We need the right side member of a bench machine's base, 300 a year. Datums: x inward from its outer face, y back from the console's front, z up from the bench.

- The console closes it at y 42, over z 38 to 148, the rear cover at y 570, over z 38 to 136. The console's 2 mm cheek lies flush outside, back to y 54; M4 at y 48, z 50 and 125. Rear M4: x 11, z 52 and 127.
- M10 feet: x 49, y 82 and 480; 400 N each at worst.
- Sliding tray, 2 mm: underside z 38, edge x 74.
- Deck, 2 mm: underside z 144, edge x 18.5.
- Cross bars: underside z 105, ends x 23, centred at y 135, 280, 420. M6 at x 33, 18 either side; 5 mm dowel between.
- Gantry post outside: M6 at y 412 and 473, z 61 and 137; 5 mm dowels at y 432, z 48 and 126. Cables cross through 16 × 36 at y 456, z 73.
- Frame's earth lug: underside z 50, M4 at x 50, y 520, on bare metal.

Stay within x 85 and above z 30.

Tray, deck, bars and feet all need a constant shape along y, so I extrude the member in 6063-T6 and mill only the holes, the cable slot and the cheek's 2 mm recess.

The body is 22 mm thick. Its hollow, 12 × 47 mm, lies between z 70 and 117, so both rows of post bolts get 13 mm of thread in solid metal. The cheek and rear-cover screws miss it too.

A 9.5 mm flange reaches in over the feet. At 400 N, 27 mm from the body, a 60 mm width of it sees 400 × 27 / (60 × 9.5² / 6) = 12 MPa, which is low for this alloy. The flange's inner edge turns down into a groove 2.5 mm high, which guides the 2 mm tray.

A 10 mm ledge carries the cross bars and takes their M6 threads and dowels. The deck slides into a groove 2.3 mm high. The part is anodised after machining. That film insulates, so the M4 earth thread and a 12 mm circle round it on the flange's top are masked and stay bare.

CAD program (CadQuery, mm):

```python
"""Right side. Here x is 0 at the outer face and negative inward; the X constants count from the machine's middle, at x -320."""

import cadquery as cq

BASE_W, BASE_BOTTOM, BASE_TOP = 640, 38, 148
BASE_REAR = 570
SIDE_FRONT, SIDE_T, CHEEK_REAR = 42, 22, 54
SIDE_GROOVES = (61, 137)
SHEET = 2
DECK_TOP = 146
TRAY_TOP, TRAY_W = BASE_BOTTOM + SHEET, 492  # a drawer that pulls out forward once the console is off
FLANGE_Z = (TRAY_TOP + 0.5, TRAY_TOP + 10)
LEDGE_TOP = 105
BAR_YS = (135, 280, 420)
BAR_SCREW_X = 287
BAR_SCREW_PITCH = 36
FOOT_X = 271
FOOT_YS = (82, 480)
CHEEK_SCREWS = [(48, 50), (48, 125)]
REAR_SCREW_X, REAR_SCREW_ZS = 309, (52, 127)
FRAME_EARTH_AT = (270, 520)
UPRIGHT_BOLT_YS = (412, 473)
BASE_DOWELS = [(432, 48), (432, 126)]
DUCT_Y, DUCT_Z, DUCT_W, DUCT_H = 456, 73, 16, 36
DOWEL_D = 5
DOWEL_L = 16
DOWEL_PRESS = DOWEL_D - 0.02
PITCH = {3: 0.5, 4: 0.7, 5: 0.8, 6: 1}


def span(size, middle=0):
    return middle - size / 2, middle + size / 2


def block(x, z, y=(SIDE_FRONT, BASE_REAR)):
    """A box between the given limits, as long as the side unless y says otherwise."""
    return cq.Workplane("XY", origin=(x[0], y[0], z[0])).box(x[1] - x[0], y[1] - y[0], z[1] - z[0], centered=False)


def turned(places, profile):
    """A round cutter at each place; the profile gives its radii and heights from the face down."""
    cutter = cq.Workplane("XZ").polyline([(0, 0), *profile]).close().revolve(360, (0, 0), (0, 1)).val()
    return places.eachpoint(lambda loc: cutter.moved(loc), True)


def tap(places, m, depth):
    """A blind thread, with its core hole three pitches deeper."""
    core, bottom = m - PITCH[m], depth + 3 * PITCH[m]
    return turned(
        places,
        [(m / 2, 0), (m / 2, -depth), (core / 2, -depth), (core / 2, -bottom), (0, -bottom - 0.3 * core)],
    )


def ream(places, d, depth, size=0.3):
    """A blind seat for a dowel, with its pilot hole running on."""
    pilot, bottom = round(d - 0.2, 1), depth + 0.5
    return turned(
        places,
        [
            (d / 2 + size, 0),
            (d / 2, -size),
            (d / 2, -depth),
            (pilot / 2, -depth),
            (pilot / 2, -bottom),
            (0, -bottom - 0.3 * pilot),
        ],
    )


def seat(places, d, depth, size=0.3):
    """A reamed or bored hole with a lead-in."""
    return turned(places, [(d / 2 + size, 0), (d / 2, -size), (d / 2, -depth), (0, -depth)])


edge = (TRAY_W - BASE_W) / 2
side = (
    block((-SIDE_T, 0), (BASE_BOTTOM, BASE_TOP))
    .edges("|Y")
    .fillet(1)
    # flange for the feet, with a groove for the tray
    .union(block((edge - 6, -SIDE_T), FLANGE_Z))
    .union(block((edge - 6, edge + 5), (BASE_BOTTOM - 3, FLANGE_Z[1])))
    .cut(block((edge - 6, edge + 0.5), (BASE_BOTTOM, FLANGE_Z[0])))
    # ledge for the cross bars
    .union(block((-44, -SIDE_T), (LEDGE_TOP - 10, LEDGE_TOP)))
    .cut(block((-17, -5), (70, 117)).edges("|Y").fillet(3))
    .cut(block((-SIDE_T, -SIDE_T + 4), (DECK_TOP - SHEET, DECK_TOP + 0.3)))
    .cut(block((-14, -8), (BASE_TOP - 3, BASE_TOP)))
)
for z in SIDE_GROOVES:
    side = side.cut(block((-1.5, 0), span(7, z)))
side = side.cut(block((-SHEET, 0), (BASE_BOTTOM, BASE_TOP), (SIDE_FRONT, CHEEK_REAR)))

# outer face
outer = cq.Workplane("YZ")
cheek_screws = cq.Workplane("YZ", origin=(-SHEET, 0, 0)).pushPoints(CHEEK_SCREWS)
upright_bolts = cq.Workplane("YZ", origin=(-1.5, 0, 0)).pushPoints(
    [(y, z) for y in UPRIGHT_BOLT_YS for z in SIDE_GROOVES]
)
duct = outer.center(DUCT_Y, DUCT_Z).rect(DUCT_W, DUCT_H).extrude(-SIDE_T).edges("|X").fillet(4.5)
side = (
    side.cut(tap(cheek_screws, 4, 10))
    .cut(tap(upright_bolts, 6, 13))
    .cut(duct)
    .cut(ream(cq.Workplane("YZ").pushPoints(BASE_DOWELS), DOWEL_PRESS, DOWEL_L / 2))
)

# ledge
ledge = cq.Workplane("XY", origin=(BAR_SCREW_X - BASE_W / 2, 0, LEDGE_TOP))
bar_screws = ledge.pushPoints([(0, y) for bar in BAR_YS for y in span(BAR_SCREW_PITCH, bar)])
bar_dowels = ledge.pushPoints([(0, y) for y in BAR_YS])
side = side.cut(bar_screws.circle(6 / 2).extrude(-10)).cut(seat(bar_dowels, DOWEL_PRESS, 10))

# flange, from below
flange = cq.Workplane("XY", origin=(-BASE_W / 2, 0, FLANGE_Z[0]))
feet = flange.pushPoints([(FOOT_X, y) for y in FOOT_YS]).circle(10 / 2).extrude(10)
earth = (
    cq.Workplane("XY", origin=(-BASE_W / 2, 0, FLANGE_Z[0]))
    .pushPoints([FRAME_EARTH_AT])
    .circle(4 / 2)
    .extrude(10)
)
side = side.cut(feet).cut(earth)

# rear end
rear_screws = cq.Workplane("ZX", origin=(0, BASE_REAR, 0)).pushPoints(
    [(z, REAR_SCREW_X - BASE_W / 2) for z in REAR_SCREW_ZS]
)
side = side.cut(tap(rear_screws, 4, 10))

result = side
```
